Every arm of a spraying drone ends in an open carbon tube, 40 mm outside and 36 mm inside, flush with a clamp ring of 48 mm outside diameter. Design the cap that closes it and lets a navigation lamp, 16 mm across and 3 mm thick, shine outward along the arm. On half of the arms an 8 mm hose and a 4 mm lead must come out of the tube and turn down at the underside; on all of them M3 screws enter from both sides, level with the axis and 6 mm inside the tube's end. The load is only vibration and the odd knock, in sun and pesticide spray; 1,600 a year.

The cap has to pass light and take knocks, so it is moulded in polycarbonate. Acrylic would be clearer but cracks more easily round screws. Plain polycarbonate yellows and turns brittle in the sun, so the grade is a UV-stabilised one. Solvents in some pesticides craze it too: before the tool is ordered, bent strips of the grade must stand a soak in the sprays to be used.

The dome is 48 mm across, to run on from the clamp ring, and 23 mm long with a 2 mm wall. The lamp is bonded inside its flat front.

Two tongues about 11 mm wide reach 12 mm into the tube at its sides, where the screws arrive. They measure 35.9 mm over their backs, so they slide into the 36 mm bore. Their 3.2 mm cross holes are drilled after moulding, which saves two slides in the tool. The screws hold in the clamp ring's threads. Liquid threadlocker there can creep onto the tongues and crack them, so these screws are bought with a dry nylon locking patch instead, and go in without liquid. The patch lies within 4 mm of the head: the ring's thread is only 4 mm long, and a patch near the tip of the 10 mm screws would pass right through it.

A notch 19 mm wide and 17 mm long in the underside lets out hose and lead side by side. Its walls slope 3 degrees, so the two mould halves can shut on each other there and no slide is needed.

The model, in build123d:

```python
"""Lamp lens. Closes the tube's end; two tongues reach into the tube, and the hose leaves by the notch.
From the tube's end, z runs outward along the arm and x downward. TUBE_END and LENS_SCREW_X are measured from the motor's axis.
Moulded in UV-stabilised polycarbonate. Liquid threadlocker can crack it, so its screws have a dry patch under the head."""

import math
from build123d import *

def sin(angle):
    return math.sin(math.radians(angle))


def tan(angle):
    return math.tan(math.radians(angle))


TIGHT_M3 = 3.2
DRAFT, SHUT_OFF = 1, 3  # of moulded walls, and of notches where steel shuts on steel
TUBE_D, TUBE_WALL = 40, 2
TUBE_END = 45
LENS_R, LENS_L, LENS_WALL, LENS_SLOT, LENS_TONGUE, LENS_SCREW_X = 24, 23, 2, 19, 12, 39
LOW = (Align.CENTER, Align.CENTER, Align.MIN)


def outline(corners, on=Plane.XY):
    """A face through corners (x, y), or (x, y, radius) where one is rounded."""
    if sum(a[0] * b[1] - a[1] * b[0] for a, b in zip(corners, corners[1:] + corners[:1])) < 0:
        corners = corners[::-1]
    points, ends = [Vector(c[0], c[1]) for c in corners], []
    for k, corner in enumerate(corners):
        here = points[k]
        back, ahead = (points[k - 1] - here).normalized(), (points[(k + 1) % len(points)] - here).normalized()
        radius, half = corner[2] if len(corner) > 2 else 0, back.get_angle(ahead) / 2
        reach = radius / tan(half)
        ends.append((here + back * reach, here + (back + ahead).normalized() * (radius / sin(half) - radius) if radius else None, here + ahead * reach))
    edges = []
    for (start, middle, end), (following, _, _) in zip(ends, ends[1:] + ends[:1]):
        if middle is not None:
            edges.append(Edge.make_three_point_arc(start, middle, end))
        if (following - end).length > 1e-6:
            edges.append(Edge.make_line(end, following))
    return on * Face(Wire(edges))


def panel(x, y, width, height, radius=0, on=Plane.XY):
    """A rectangle about (x, y)."""
    return outline([(x + a * width / 2, y + b * height / 2, radius) for a, b in ((-1, -1), (1, -1), (1, 1), (-1, 1))], on)


def level(z):
    return Plane.XY.offset(z)


def turned(profile, at=Location(), mode=Mode.ADD):
    """Revolves (radius, height) corners about the z axis of a place."""
    revolve(at * outline(profile, Plane.XZ), Axis(at.position, Plane(at).z_dir), mode=mode)


def peg(at, way, d, length, mode=Mode.ADD):
    with Locations(Plane(at, z_dir=way)):
        Cylinder(d / 2, length, align=LOW, mode=mode)


def hole(at, way, d, depth):
    peg(at, way, d, depth, Mode.SUBTRACT)


def lens_dome(inset=0, below=0):
    return [(0, -below), (LENS_R - inset, -below), (LENS_R - inset - 0.4, 12 - inset / 2, 9 - inset), (13 - inset / 3, LENS_L - inset, 9 - inset), (0, LENS_L - inset)]


def lens_notch():
    return Solid.extrude_taper(panel(LENS_R, 0, 18, LENS_SLOT), (0, 0, 17), SHUT_OFF)


drilled = True

bore = TUBE_D / 2 - TUBE_WALL - 0.05
with BuildPart() as lens:
    turned([(bore - 2.5, -LENS_TONGUE), (bore - 0.2, -LENS_TONGUE), (bore, 0), (bore + 0.2, 17), (bore - 3, 19.7)])
    extrude(panel(0, 0, 12, 60, 0, level(20)), -20 - LENS_TONGUE, taper=DRAFT, mode=Mode.INTERSECT)
    dome = lens_dome() + lens_dome(LENS_WALL)[::-1]
    turned(dome[1:-1])
    add(lens_notch(), mode=Mode.SUBTRACT)
    if drilled:
        hole((0, -20, LENS_SCREW_X - TUBE_END), (0, 1, 0), TIGHT_M3, 40)

result = lens.part
```
